- Job: one of two side walls that carry a delivery robot's upper body on its chassis, and enclose the electronics between them.
- Datum: x outward from the robot's centre plane, y from mid-length, z from the top of the lower plate.
- Lower plate: M5 clearance holes at x 114, y ±38 and ±110. Castor screw ends at x 108, y ±138 and ±186 stay uncovered.
- Upper plate: underside at z 69, M5 clearance holes at x 114, y ±38 and ±165. Both plates are screwed on from outside, with no access to nuts.
- Room: x 90 to 130; electronics inside, a swinging arm outside.
- One side carries a fan, 50 mm square and 15 thick, M4 holes on 40 mm, centre y 75 toward the front, z 34.5. On both sides a 20 mm plug passes at y 75 toward the rear, z 25.
- Load: 320 N down.
- 200 a year; one shape for both sides is wanted.

Two plates 69 mm apart, screwed from outside, ask for a channel: a web with a flange at top and bottom. I cut it from 3 mm steel by laser and fold it twice. The flanges are 28 mm wide and point outward, so the inside stays smooth for the electronics and the fan sits between them.

Rivet nuts M5 with countersunk heads go into the flanges, four below and four above, so the plates lie flat and no nut has to be held.

The load enters 16.5 mm beside the middle of the web: 320 N x 16.5 mm = 5.3 N m. Low in the web, the holes leave about 194 mm of its 244 mm, which gives about 18 MPa.

At both ends the lowest 15 mm is cut away beyond y 122, which clears the castor screws. Each cheek has two 43 mm windows with fan holes, at y ±75. Turned half round, the same piece then serves the other side, with one window for the fan and one for the plug. Powder coat protects it.

The part in FreeCAD (millimetres):

```python
"""Cheek. One of the two channels between frame plate and slot plate; its ends are cut away over the castors' screws. One window is for the fan, one for a motor's plug.
Here x starts at the web's inner face, 96 outward from the robot's centre plane; y and z start as in the brief."""

import FreeCAD as App
import Part
from FreeCAD import Vector

SLOT_TOP = 180
FRAME_Z = 100
FRAME_T = 6
FRAME_TOP = FRAME_Z + FRAME_T
SLOT_T = 5
SLOT_Z = SLOT_TOP - SLOT_T
CHEEK_X, CHEEK_T, CHEEK_EDGE, CHEEK_Y, CHEEK_SCREW_X, CHEEK_FOOT, CHEEK_NOTCH = 96, 3, 124, 186, 114, 122, 15
CHEEK_LOW_YS, CHEEK_HIGH_YS = (-110, -38, 38, 110), (-165, -38, 38, 165)
FAN_Y = 75
FAN_Z = 140.5
FAN_PITCH = 40
FAN_BORE = 48
RIVET_NUTS = {5: (7, 9, 12, 5), 3: (5, 7, 9, 4)}  # thread: body, countersunk head, length, and depth at which the thread begins
SIDES = (1, -1)


def bent_block(inset, radius):
    """A block as long as the cheek, inset from its web and flanges, with its two edges at the web rounded."""
    block = Part.makeBox(CHEEK_EDGE - CHEEK_X, 2 * CHEEK_Y, CHEEK_H - 2 * inset, Vector(inset, -CHEEK_Y, inset))
    edges = [e for e in block.Edges if abs(e.CenterOfMass.x - inset) < 0.001 and e.BoundBox.YLength > 1]
    return block.makeFillet(radius, edges)


CLEAR = {3: 3.4, 4: 4.5, 5: 5.5, 6: 6.6}


def rivet_nut_seat(at, out, wall, thread=5):
    """The countersunk hole of a rivet nut through one wall."""
    body, head = RIVET_NUTS[thread][:2]
    into = -Vector(*out)
    hole = Part.makeCylinder(body / 2, wall + 1, Vector(*at), into)
    return hole.fuse(Part.makeCone(head / 2, body / 2, (head - body) / 2, Vector(*at), into))


CHEEK_H = SLOT_Z - FRAME_TOP
width = CHEEK_EDGE - CHEEK_X

cheek = bent_block(0, 2 * CHEEK_T).cut(bent_block(CHEEK_T, CHEEK_T))

cuts = []
for side in SIDES:
    y, z = side * FAN_Y, FAN_Z - FRAME_TOP
    cuts.append(Part.makeCylinder(FAN_BORE / 2 - 2.5, width, Vector(0, y, z), Vector(1, 0, 0)))
    for dy in (-FAN_PITCH / 2, FAN_PITCH / 2):
        for dz in (-FAN_PITCH / 2, FAN_PITCH / 2):
            cuts.append(Part.makeCylinder(CLEAR[4] / 2, width, Vector(0, y + dy, z + dz), Vector(1, 0, 0)))
    reach = CHEEK_Y - CHEEK_FOOT
    notch = Part.makeBox(width, 2 * reach, 2 * CHEEK_NOTCH, Vector(0, side * CHEEK_Y - reach, -CHEEK_NOTCH))
    cuts.append(notch.makeFillet(5, [e for e in notch.Edges if e.BoundBox.XLength > 1]))

for ys, z, out in ((CHEEK_LOW_YS, 0, -1), (CHEEK_HIGH_YS, CHEEK_H, 1)):
    cuts += [rivet_nut_seat((CHEEK_SCREW_X - CHEEK_X, y, z), (0, 0, out), CHEEK_T) for y in ys]

for tool in cuts:
    cheek = cheek.cut(tool)

result = cheek.removeSplitter()
Part.show(result)
```
